The visible outside of an insulated lid for a countertop rice machine that should look like a wooden tub; 200 are needed a year, and tool money is short. Measured up from the lid's lower edge, a foam core fills it from 2 to 75 mm. The core is 440.7 mm across at its foot and 437.9 mm at its top, with a 4 mm radius round the upper corner. A liner with a brim 440.6 mm across closes the lid at the lower edge. The complete lid weighs about 1.6 kg, is lifted by hand many times a day, and meets steam inside and wet cloths outside.

The core and liner will back this shell everywhere, so it needs a clean surface more than strength of its own. I thermoform it from ABS, since a single form is cheap beside an injection mould for something 440 mm wide, and give it a printed wood grain under clear varnish.

The wall is drawn 2 mm thick. Forming stretches the sheet to about 1.7 times its area, so it must start at about 3.5 mm to average 2 mm. The outside is 445.8 mm across at the lower edge and 442.8 mm at the top, over a height of 77 mm. That slope of about 1.1° follows the core and lets the shell leave its form.

The top edge has a radius of 6 mm outside and 4 mm inside, so the drawn wall is even round the corner and matches the core's radius; the formed wall will vary. The inside leaves 0.5 mm a side round the core and 0.6 mm round the liner's brim, for a gap-filling glue. A close fit of 0.1 mm a side would be too little for a thermoformed shell: a scatter of only 0.1 % in its shrinkage moves the 442 mm inside by 0.4 mm, twice the whole play of such a fit, and the uneven wall adds to it. The scatter takes 0.2 mm a side of the core's gap, which leaves 0.3 mm for the glue and a wall that comes out thick. A wall of 2.3 mm would then leave no glue at all, and a 3.5 mm sheet that only averages 2 mm can well stay that thick in places. So before lids are made, core and brim must be trimmed to the formed shell wherever it leaves them less than 0.5 mm a side for the glue; I ask the designers of core and liner for this. There are no holes or ribs, so nothing breaks the look of a plain lid.

CAD program (CadQuery, mm):

```python
"""Lid skin. Its lower edge, from which the brief measures, lies at z = 313."""

import cadquery as cq

height, lid_r, lid_top_r, skirt_z, lid_edge = 390, 222.9, 221.4, 313, 6  # the radii leave 0.5 a side round the core for glue
skin = 2


def lid_side(z, inset=0):
    return lid_r + (lid_top_r - lid_r) * (z - skirt_z) / (height - skirt_z) - inset


lid_line = [(0, height), (lid_top_r, height), (lid_r, skirt_z), (0, skirt_z)]
lid_skin_line = [(0, height - skin), (lid_side(height - skin, skin), height - skin), (lid_r - skin, skirt_z), (0, skirt_z)]

lid = (
    cq.Workplane("XZ")
    .polyline(lid_line)
    .close()
    .revolve(360, (0, 0, 0), (0, 1, 0))
    .edges(">Z")
    .fillet(lid_edge)
)
inside = (
    cq.Workplane("XZ")
    .polyline(lid_skin_line)
    .close()
    .revolve(360, (0, 0, 0), (0, 1, 0))
    .edges(">Z")
    .fillet(lid_edge - skin)
)

result = lid.cut(inside)
```
